The base of a bench robot is a box on four posts, and this part closes one of its plain sides and braces the posts when the arm twists the box with up to 36 Nm. From the middle of the side's lower edge, M3 threads 5 mm deep lie 45 mm to the left and right, at heights of 13 and 39 mm; the posts' outer faces span 106 mm, and floor and lid are 52 mm apart and reach out past those faces, by 30 and 2 mm. The box holds a motor without a fan, so it should breathe near the floor; fifteen a year, for a dry laboratory.

Bracing calls for a flat sheet fixed at all four corners. Shared by four sides about 53 mm from the centre, 36 Nm puts some 170 N of shear on each panel. The upper two screws pass it in and the lower two pass it out, about 85 N each.

Aluminium sheet of 2 mm carries that easily. It also suits a stock M3 x 6 screw, which keeps 4 mm in the 5 mm thread. The panel is cut by laser in one pass and anodised, with no bends.

It covers the 106 x 52 mm of the posts' faces but for 0.2 mm of play at each of its four edges, which makes it 105.6 x 51.6 mm. At the full 52 mm it would be exactly as high as the gap between floor and lid, and one cut 0.1 mm over size wouldn't go in. Panels on adjoining sides each stop 0.2 mm short of the corner edge, so any one comes off alone. The four holes are 3.4 mm, which allows for the posts' tolerance. A single 6 mm vent has its centre 7 mm above the floor, midway between the posts.

The model, in CadQuery:

```python
"""Panel, laid flat on its inner face: y is the height above the floor, z points out of the box."""

import cadquery as cq

POST_W = 16
POST_H = 52
POST_PITCH = 90
POST_HOLES = (13, 39)
PANEL_W, PANEL_T, PANEL_VENT = POST_PITCH + POST_W, 2, (6, 7)  # vent: diameter, height
PLAY = 0.2  # at each edge, to floor, lid and the panels round the corners
CLEAR = {2: 2.2, 2.5: 2.9, 3: 3.4, 4: 4.5, 5: 5.5, 6: 6.6}

PANEL_SCREWS = [(x * POST_PITCH / 2, z) for x in (-1, 1) for z in POST_HOLES]

panel = (
    cq.Workplane("XY")
    .center(0, POST_H / 2)
    .rect(PANEL_W - 2 * PLAY, POST_H - 2 * PLAY)
    .extrude(PANEL_T)
)
screws = cq.Workplane("XY").pushPoints(PANEL_SCREWS).circle(CLEAR[3] / 2).extrude(PANEL_T)
vent = cq.Workplane("XY").center(0, PANEL_VENT[1]).circle(PANEL_VENT[0] / 2).extrude(PANEL_T)

result = panel.cut(screws).cut(vent)
```
